Grit must be kept out of the gap between a bicycle brake's housing and its swinging arm, where a return spring is coiled. Take the floor of the arm's round recess as zero; the recess is 24.8 mm across and 0.5 mm deep. The housing's end face stands 4.5 mm away at rest and 3.25 mm with the brake on. It has an annular groove, 25 mm across outside and 2 mm deep. The spring is of 1.8 mm wire, 20.4 mm in mean diameter. Its last turn is centred at 2.3 mm, closes inward as the arm swings 36°, and needs something to close on. From there its leg runs off along the tangent and out to the arm. A 15 mm washer fills the middle. Expect 200,000 a year, and water, salt and some grease.

An open-topped ring has a part for each job: an outer wall against grit and an inner hub for the spring. It is moulded in acetal, which slides on the wire without grease and doesn't rust.

The wall is 24.6 mm across and 0.9 mm thick, and leaves 0.3 mm round the coil. At 4.8 mm high it already reaches 0.3 mm into the housing's groove at rest. With the brake on it goes 1.55 mm in, and 0.45 mm is left to the groove's floor.

The hub is 17.6 mm across, 0.5 mm inside the unwound coil, and ends at 2.9 mm, past the middle of the last turn. The coil therefore closes on a firm wall before the wire is bent too far.

The leg crosses the outer wall at about 60° to the radius and takes up some 5 mm of it, so the gap there is 7 mm wide. It runs out through the wall's open end, and the ring drops over the leg. Grit can still get in there: at rest the gap stands open for 3.6 mm between the ring's floor and the housing's end face, and the 1.8 mm wire fills only part of it. The ring alone therefore keeps out most of the grit, not all, and the gap must be packed with waterproof grease round the leg at assembly and again at each service.

The part in FreeCAD (millimetres):

```python
"""Dust ring. z runs from the arm towards the housing, and the floor of the arm's recess is at z = -25."""

import math

import FreeCAD as App
import Part
from FreeCAD import Vector

THRUST_D = 15
LEG_ANGLE = -10
SPRING_ROOM = (8.8, 11.9)
DUST_R, DUST_T, DUST_END, DUST_GAP, DUST_GAP_AT = 12.3, 0.9, -20.2, 7, 152
DUST_BORE_R, DUST_HUB_END = THRUST_D / 2 + 0.15, -22.1  # the dust ring's hub carries the spring's last turn
ARM_IN = -24.5
ARM_SEAT = ARM_IN - 0.5  # a recess for the thrust washer and the dust ring

floor = ARM_SEAT + DUST_T
profile = [
    (DUST_BORE_R, ARM_SEAT),
    (DUST_R - 0.1, ARM_SEAT),
    (DUST_R, DUST_END),
    (DUST_R - DUST_T, DUST_END),
    (DUST_R - DUST_T - 0.1, floor),
    (SPRING_ROOM[0], floor),
    (SPRING_ROOM[0] - 0.05, DUST_HUB_END),
    (DUST_BORE_R + 0.1, DUST_HUB_END),
]
points = [Vector(r, 0, z) for r, z in profile]
ring = Part.Face(Part.makePolygon(points + points[:1])).revolve(Vector(0, 0, 0), Vector(0, 0, 1), 360)

circles = [e for e in ring.Edges if isinstance(e.Curve, Part.Circle)]
ring = ring.makeFillet(0.4, [e for e in circles if abs(e.Curve.Center.z - floor) < 1e-4])  # both sides of the floor
circles = [e for e in ring.Edges if isinstance(e.Curve, Part.Circle)]
bottom = [e for e in circles if abs(e.Curve.Center.z - ARM_SEAT) < 1e-4]
ring = ring.makeFillet(0.3, [max(bottom, key=lambda e: e.Curve.Radius)])

# the gap's sides lean out by 1 degree
x = DUST_R - DUST_T - 2
low = DUST_GAP / 2
high = low + 4 * math.tan(math.radians(1))
points = [
    Vector(x, -low, floor),
    Vector(x, low, floor),
    Vector(x, high, floor + 4),
    Vector(x, -high, floor + 4),
]
gap = Part.Face(Part.makePolygon(points + points[:1])).extrude(Vector(4, 0, 0))
gap.rotate(Vector(0, 0, 0), Vector(0, 0, 1), LEG_ANGLE + DUST_GAP_AT)
ring = ring.cut(gap).removeSplitter()  # for the spring's leg

result = ring
Part.show(result)
```
